A picking arm's upper link is a pair of carbon tubes, one above the other. Each tube needs an end that holds the elbow shaft. Ten a year, two per arm.

Datum: the shaft's axis; x toward the tube.
- Tube: 22 mm outside, its axis square to the shaft, its end at x = 28. Its wall is 3 thick and should not be drilled.
- Shaft: 17 mm steel, passes right through and must not turn in the fitting. It has a 5 mm cross hole level with the tube's axis, for a roll pin 28 long, square to the tube.
- On the shaft the upper fitting fills the 28 mm between a shim and a pinion's teeth.
- Load per fitting: 1.2 kN along the tube, or 35 N m of twist in it, and half of 11 N m from the shaft.
- Weight here costs drive torque. Outdoors.

Light weight and an accurate right angle between two bores point to 6061, milled from plate in one clamping where possible. The body is 28 thick, as the shaft's stack asks, and 30 wide, so the 28 mm roll pin ends just inside it. The end round the shaft has a 15 mm radius, which leaves 6.5 of wall.

The socket is 22.5 wide, a quarter of a millimetre of glue all round, and 40 deep from x = 68 to 28. The bond covers about 2,760 mm². Twist of 35 N m shears it at 1.2 MPa and the 1.2 kN pull at 0.4, low for a structural epoxy. The thinnest wall beside the tube is 2.75.

In plain glue the tube could lie against one side of the socket, with half a millimetre of glue on the other, and where carbon touches aluminium outdoors, the aluminium corrodes and the bond lifts. So glass beads of 0.2 mm go into the glue, which keep the tube within 0.05 of the socket's middle. The tube's cut end is sealed with a thin coat of epoxy, which cures before the tube goes in.

A 5 mm hole crosses the shaft bore at mid-height. The roll pin locks the shaft and can be driven out to change it.

The part in OpenSCAD (millimetres):

```openscad
// Elbow fitting.

$fn = 96;

UPPER_TUBE = 22;
SOCKET_FROM = 28;
FITTING_LONG = 68;
FITTING_W = 30;
CORNER_R = 2;
PIN_D = 17;
CROSS_PIN = 5;
FITTING_T = 28;
GLUE = 0.5;  // the socket is this much wider than its tube; 0.2 mm glass beads in the glue hold the gap
eps = 0.01;

// The fitting from above: round about the pin, square at the socket's end.
module outline() {
    difference() {
        hull() {
            circle(d = FITTING_W);
            for (side = [-1, 1])
                translate([FITTING_LONG - CORNER_R, side * (FITTING_W / 2 - CORNER_R)])
                    circle(r = CORNER_R);
        }
        circle(d = PIN_D);
    }
}

// A hole down from z = 0, ending in the drill's point.
module pointed_hole(d, depth) {
    rotate_extrude()
        polygon([[0, eps], [d / 2, eps], [d / 2, -depth], [0, -depth - 0.3 * d]]);
}

difference() {
    linear_extrude(height = FITTING_T)
        outline();

    // socket for the upper tube
    translate([FITTING_LONG, 0, FITTING_T / 2])
        rotate([0, 90, 0])
            pointed_hole(UPPER_TUBE + GLUE, FITTING_LONG - SOCKET_FROM);

    // cross pin, through both walls
    translate([0, 0, FITTING_T / 2])
        rotate([90, 0, 0])
            cylinder(d = CROSS_PIN, h = FITTING_W + 2, center = true);
}
```
